Cover the back of a left robot hand, from the wrist's face to the knuckles, 129 mm further on. Use x toward the thumb, y out of the palm and z toward the fingers, from the centre of the wrist's face.

The covers part at y −2. The palm cover's edge lies at y −1.9, and the two outlines must run on into each other. From the centre it reaches 24 to each side at z 0; 40.5 on the little finger's side and 42 on the thumb's at z 39; 42 and 45 at z 54; 41.5 on both at z 129.

In between stands a plate, 4 thick, with its back at y −12 and flush screws. Three tapping screws, 2.2 × 13 with heads 4.2 across, go in from behind at x, z: 11, 11; 0, 74; −2.7, 108. They end in holes 8 deep beyond the plate. A socket with a hexagon of 10 across flats looks out at x 0, z 22. It is the side people see. Quantity: ten a year.

The outline is curved both ways and the number is small, so I sinter this cover in PA12 and paint it. The wall is 1.8 mm across the hand, and about 1.6 square to the surface where the sides flare above the wrist. Its edge stops 0.1 short of the parting plane, so that the two covers don't jam before the screws are tight.

Posts of 7.2 mm rest on the plate's back. Each has a 2.5 hole and a 4.6 counterbore that stops 1.5 mm above the plate. The screw then spends 1.5 mm in the cover and 4 in the plate, and has 7.5 left for a hole that is 8 deep. Its head lies below the surface.

The socket's hexagon measures 11.5 over its corners, so it gets a round opening of 12.5.

The part in FreeCAD (millimetres):

```python
"""Back shell left. Its z counts from 26 mm below the wrist's face, so that face is z = 26."""

import math
import FreeCAD as App
import Part
from FreeCAD import Vector

PLATE_Y = -8
PLATE_T = 4
PALM = [(26.2, 24, 24, -22, 22.5, 2, 6, 6, 10), (45, 31, 31.5, -19.5, 21.5, 2.7, 11, 10, 17.5), (65, 40.5, 42, -18, 21, 4, 18.5, 11.5, 21.5), (80, 42, 45, -17.5, 19.5, 4.3, 21, 13, 23),
        (96, 42, 43.5, -17, 16.5, 4.5, 21, 9.5, 20), (114, 42, 42.5, -17, 15.5, 4.7, 21, 4.5, 13.5), (134, 42, 42, -16.5, 17.5, 5, 21, 2, 7), (155, 41.5, 41.5, -16.5, 13, 5.2, 21, 0, 4)]
PALM_BLEND = 9
PALM_WALL, PALM_SPLIT, PALM_POSTS = 1.8, -2, ((11, 37), (0, 100), (-2.7, 134))  # thickness; y of the parting plane; x, z of each post
HAND_SOCKET_Z = 48
OUTWARD = Vector(0, -1, 0)


def drill(x, y, z, d, depth):
    """A tool for a hole that goes outward from y; it starts 0.5 mm before it."""
    return Part.makeCylinder(d / 2, depth + 0.5, Vector(x, y + 0.5, z), OUTWARD)


def polar(r, angle, z=0.0):
    return (r * math.cos(math.radians(angle)), r * math.sin(math.radians(angle)), z)


def even(rows, count):
    """Rows at even steps, on curves that pass through the given ones and never overshoot them."""
    steps = [math.hypot(b[0] - a[0], max(abs(v - u) for u, v in zip(a[1:5], b[1:5]))) for a, b in zip(rows, rows[1:])]
    rates = [[(v - u) / h for u, v in zip(a, b)] for a, b, h in zip(rows, rows[1:], steps)]
    slopes = [rates[0], *([2 * p * q / (p + q) if p * q > 0 else 0 for p, q in zip(a, b)] for a, b in zip(rates, rates[1:])), rates[-1]]
    out = []
    for i in range(count):
        s, k = i * sum(steps) / (count - 1), 0
        while k < len(steps) - 1 and s > steps[k]:
            s, k = s - steps[k], k + 1
        t, h = s / steps[k], steps[k]
        out.append([(1 + 2 * t) * (1 - t) ** 2 * a + t * (1 - t) ** 2 * h * p + t * t * (3 - 2 * t) * b + t * t * (t - 1) * h * q
                    for a, b, p, q in zip(rows[k], rows[k + 1], slopes[k], slopes[k + 1])])
    return out


def spline(points, first, last):
    """A cubic spline through the points, one unit of parameter apart, with these derivatives at its ends."""
    n = len(points) - 1
    factors, slopes = [0.0], [first]
    for i in range(1, n):
        f = 1 / (4 - factors[-1])
        slopes.append(((points[i + 1] - points[i - 1]) * 3 - slopes[-1]) * f)
        factors.append(f)
    slopes.append(last)
    for i in range(n - 1, 0, -1):
        slopes[i] = slopes[i] - slopes[i + 1] * factors[i]
    poles = [points[0], points[0] + first * (1 / 3)]
    for i in range(1, n):
        poles.append(points[i] * 2 - points[i + 1] + (slopes[i] * 2 + slopes[i + 1]) * (1 / 3))
    poles += [points[n] - last * (1 / 3), points[n]]
    curve = Part.BSplineCurve()
    curve.buildFromPolesMultsKnots(poles, [4] + [1] * (n - 1) + [4], [float(i) for i in range(n + 1)], False, 3)
    return curve.toShape()


def palm_section(z, little, thumb, back, palm, n, ball_x, ball_y, ball_r, wall):
    """The left palm's outline at a height; outside, it swells into the ball of the thumb."""
    middle, ball, fine = Vector((thumb - little) / 2, (back + palm) / 2, z), Vector(ball_x, ball_y, z), []
    for angle in range(-45, 315):
        x, y, _ = polar(1, angle)
        reach = (abs(x / ((thumb + little) / 2 - wall)) ** n + abs(y / ((palm - back) / 2 - wall)) ** n) ** (-1 / n)
        out = middle + Vector(x, y, 0) * reach - ball
        if not wall:
            swollen = max(out.Length, ball_r) + max(PALM_BLEND - abs(out.Length - ball_r), 0) ** 2 / (4 * PALM_BLEND)
            out = out * (swollen / out.Length)
        fine.append(ball + out)
    return Part.Wire([spline([fine[(start + 9 * k) % 360] for k in range(21)],
                             *[(fine[k + 1] - fine[k - 1]) * 4.5 for k in (start, 180 - start)]) for start in (0, 180)])


def palm_body(wall=0.0):
    """The outside of the palm or, with a wall, the room in it, which is open at both ends."""
    rows = even(PALM, 20)
    rows[0][0], rows[-1][0] = rows[0][0] - wall / 3, rows[-1][0] + wall / 3
    return Part.makeLoft([palm_section(*row, wall) for row in rows], True, False, False, 8)


def palm_half(start, r):
    """The back's shell, with its posts from that y outward."""
    inside = palm_body(PALM_WALL / 2)
    posts = [Part.makeCylinder(r, 40, Vector(x, start, z), OUTWARD).common(inside) for x, z in PALM_POSTS]
    depth = 60
    half = palm_body().common(Part.makeBox(200, depth, 200, Vector(-100, PALM_SPLIT - 0.1 - depth, 0)))
    return half, posts


back = PLATE_Y - PLATE_T
(half, posts), room = palm_half(back, 3.6), palm_body(PALM_WALL)
shell = half.cut(room).fuse(posts)
holes = ([drill(x, back, z, 2.5, 3) for x, z in PALM_POSTS] + [drill(x, back - 2, z, 4.6, 15) for x, z in PALM_POSTS]
         + [drill(0, back, HAND_SOCKET_Z, 12.5, 15)])
for hole in holes:
    shell = shell.cut(hole)

result = shell
Part.show(result)
```
